Two free-running wheels carry the front end of a pipe crawler. They turn on an axle that itself stands still. Distances are from the axle's middle, the same on both sides, in mm.

- The axle sits in two steel cheeks, bored 20.1, from 78 to 88. Each cheek has an M6 set screw that presses on it from below.
- Each wheel's hub holds two 6002 ball bearings (15 × 32 × 9) side by side, from 100 to 118. Inboard of them the hub has a 28 bore, from 95 to 100.
- The inner rings have to be slid on by hand and then clamped endwise, by washers bored for M6.
- The wheel's middle is at 112 and its radius is 53.
- Load per wheel: about 150 N down, and up to 130 N sideways at the tread in bends.
- The axle is exposed to mud and standing water.
- 60 a year.

The loads are small, so water decides the material: 304 bright bar, turned at both ends. The 20 mm bar fits the cheeks as it is.

At 100 mm the axle steps down to journals of 14.99 mm. The inner rings slide on by hand and rest against the shoulder. The fillet there is only 0.2 mm, because a 6002's corner can be as small as 0.3 mm: on a fillet of 0.4 mm a ring could ride up to 0.1 mm off the shoulder. The rings don't need a press fit, because they stand still and are clamped. Each journal ends at 117.5 mm, half a millimetre inside the outer bearing's face, so the washer pulls on the rings and not on the axle. The M6 threads in the ends are 18 mm deep.

The weakest section is the journal at the shoulder. There 150 N at 12 mm and 130 N at 53 mm add up to 8.7 N m, or 26 MPa on 15 mm. The small fillet can treble that locally, to about 80 MPa, but 304 yields only at about 200. The axle is symmetrical, so it can go in either way round, and 0.5 mm chamfers at the ends and shoulders help it through the cheeks and bearings.

CAD program (OpenSCAD, mm):

```openscad
// Support axle.

$fn = 96;

PITCH = 1;                          // M6, ISO metric coarse
CORE = 5;                           // M6 tap drill
LEAD = 0.5;                         // lead-in chamfer
WHEEL_Y = 95;
HUB_L = 23;
AXLE_D = 20;
JOURNAL_D = 15;
AXLE_END = WHEEL_Y + HUB_L - 0.5;   // short of the hub's face, so that the end screw clamps
B6002 = [15, 32, 9, 20.4];
JOURNAL_PLAY = 0.01;                // g6 journals on the support's axle: its inner rings stand still, and the end screws clamp them
IDLER_LIP = HUB_L - 2 * B6002[2];
END_THREAD = 18;
FILLET = 0.2;                       // smaller than a 6002's smallest corner, 0.3, so that the inner rings reach the shoulders
eps = 0.01;

end = AXLE_END;
shoulder = WHEEL_Y + IDLER_LIP;
r = AXLE_D / 2;
j = (JOURNAL_D - JOURNAL_PLAY) / 2;

// The full-diameter depth of the tap drill under a blind thread.
function drill_depth(depth) = depth + ceil(2.5 * PITCH);

// What a blind tapped hole takes away: the thread at its major diameter, the tap drill and its point.
module blind_thread(d, depth) {
    core = CORE / 2;
    deep = drill_depth(depth);
    rotate_extrude()
        polygon([
            [0, eps], [d / 2, eps], [d / 2, -depth], [core, -depth],
            [core, -deep], [0, -deep - core / tan(59)]
        ]);
}

// The half section's (radius, z) corners above the middle, from the shoulder to the end.
upper = concat(
    [[r, shoulder - LEAD], [r - LEAD, shoulder]],
    [for (a = [270 : -15 : 180])
        [j + FILLET + FILLET * cos(a), shoulder + FILLET + FILLET * sin(a)]],
    [[j, end - LEAD], [j - LEAD, end], [0, end]]
);
lower = [for (i = [len(upper) - 1 : -1 : 0]) [upper[i][0], -upper[i][1]]];

difference() {
    rotate_extrude()
        polygon(concat(upper, lower));

    for (side = [0, 1])
        mirror([0, 0, side])
            translate([0, 0, end])
                blind_thread(6, END_THREAD);
}
```
